- Pinches a 1.2 mm steel shift cable against a flat tab, and must not turn while the mechanic tightens the M5 bolt from the other side with one key.
- The tab is 2.5 mm thick, with a 5.3 mm hole. One straight edge lies 5.4 mm from the bolt's axis, square to the cable. On the side away from the cable it runs straight to 4.1 mm from the axis, then turns the corner in a 1.3 mm radius.
- The cable runs about 3 mm to one side of the bolt's axis and on past that edge.
- With the bolt slack, the nut stands 2.4 mm off the tab so that the cable can be threaded in; it must be kept from turning there too.
- Bolt torque up to 7 N m; cable pull up to 225 N.
- Wet and salty; 1,000,000 a year.

Pressing and sintering suits this nut: groove, heel, finger and boss can all be formed along one axis, and only the M5 thread is cut afterwards. The steel is hardened and zinc plated.

A finger reaches 4.9 mm past the pinching face, along the tab's straight edge with 0.3 mm of play. That is the 2.4 mm gap plus the tab's thickness, so it holds even with the bolt slack. It extends to the side away from the cable, where tightening presses it on the tab's rounded corner. By then the nut has turned about 4° to take up the play, and the force passes 3.8 mm from the axis: at most 7000 / 3.8 = 1840 N.

The cable lies in a groove 0.4 mm deep, 3.4 mm off the axis. Clamping on one side only would tip the nut, so a heel 0.5 mm high stands on the other side. When it lands, the cable has 0.9 mm left of its 1.2 and is gripped. A boss behind the 2.5 mm plate brings the thread to 4.7 mm, nearly six turns.

The model, in CadQuery:

```python
"""Cable nut. Sintered pinch plate, tapped M5; z along the bolt from its pinching face. Its finger lies along the tab's straight edge and stops it turning."""

from math import acos, atan2, cos, degrees, dist, radians, sin
import cadquery as cq


def polar(r, angle, about=(0, 0)):
    return about[0] + r * cos(radians(angle)), about[1] + r * sin(radians(angle))


DRIVE_T = 2.5
ANCHOR_R = 5.4
NUT_T = 2.5
NUT_W = 11
NUT_BOSS = (8.4, 2.2)
NUT_GAP = 2.4
FINGER_GAP = 0.3
CABLE_D, PINCH_OFF, PINCH_DEEP, HEEL = 1.2, 3.4, 0.4, (1.6, 0.5)  # groove for a 1.2 mm shift cable, and the heel that keeps the nut level on it


def tangent(a, b):
    """Where the common tangent leaves circle a and meets circle b, and the direction of its outward normal."""
    normal = degrees(atan2(b[1] - a[1], b[0] - a[0]) - acos((a[2] - b[2]) / dist(a[:2], b[:2])))
    return polar(a[2], normal, a), polar(b[2], normal, b), normal


def outline(*circles):
    """A closed profile bounded counter-clockwise by arcs (centre x, centre y, radius; negative if hollow), joined by tangents."""
    runs = [tangent(a, b) for a, b in zip(circles, circles[1:] + circles[:1])]
    profile = cq.Workplane("XY").moveTo(*runs[-1][1])
    for circle, before, after in zip(circles, runs[-1:] + runs[:-1], runs):
        turn = (after[2] - before[2]) % 360 - (360 if circle[2] < 0 else 0)
        profile = profile.threePointArc(polar(circle[2], before[2] + turn / 2, circle), after[0]).lineTo(*after[1])
    return profile.close()


def nut_outline():
    """The cable nut seen along its bolt: nose above, finger below and clear of the cable."""
    half, foot, notch = NUT_W / 2, ANCHOR_R + FINGER_GAP + NUT_T, PINCH_OFF - CABLE_D
    return outline((0.6 - half, 0.6 - foot, 0.6), (notch - 0.6, 0.6 - foot, 0.6), (notch + 0.5, -ANCHOR_R, -0.5), (half - 1, 1.6 - ANCHOR_R, 1),
                   (half - 1.5, 3.3, 1.5), (2.7, 6, -1.2), (0, 6.8, 1.4), (-2.7, 6, -1.2), (1.5 - half, 3.3, 1.5))


finger = (
    cq.Workplane("XY", origin=(-NUT_W / 2, -ANCHOR_R - FINGER_GAP - NUT_T, 0))
    .box(NUT_W / 2 + PINCH_OFF - CABLE_D, NUT_T, NUT_GAP + DRIVE_T, centered=False)
    .edges("|Z and <Y").fillet(0.6)
)
heel = (
    cq.Workplane("XY", origin=(HEEL[0] / 2 + 0.4 - NUT_W / 2, 0, 0))
    .slot2D(7, HEEL[0], 90)
    .extrude(HEEL[1], taper=15)
)
groove = (
    cq.Workplane("XZ", origin=(PINCH_OFF, 0, CABLE_D / 2 - PINCH_DEEP))
    .circle(CABLE_D / 2)
    .extrude(10, both=True)
)
boss = cq.Workplane("XY", origin=(0, 0, -NUT_T)).circle(NUT_BOSS[0] / 2).extrude(-NUT_BOSS[1])

result = (
    nut_outline().extrude(-NUT_T)
    .union(finger)
    .union(heel)
    .cut(groove)
    .union(boss)
    .faces("<Z").workplane(origin=(0, 0, 0)).hole(5)
)
```
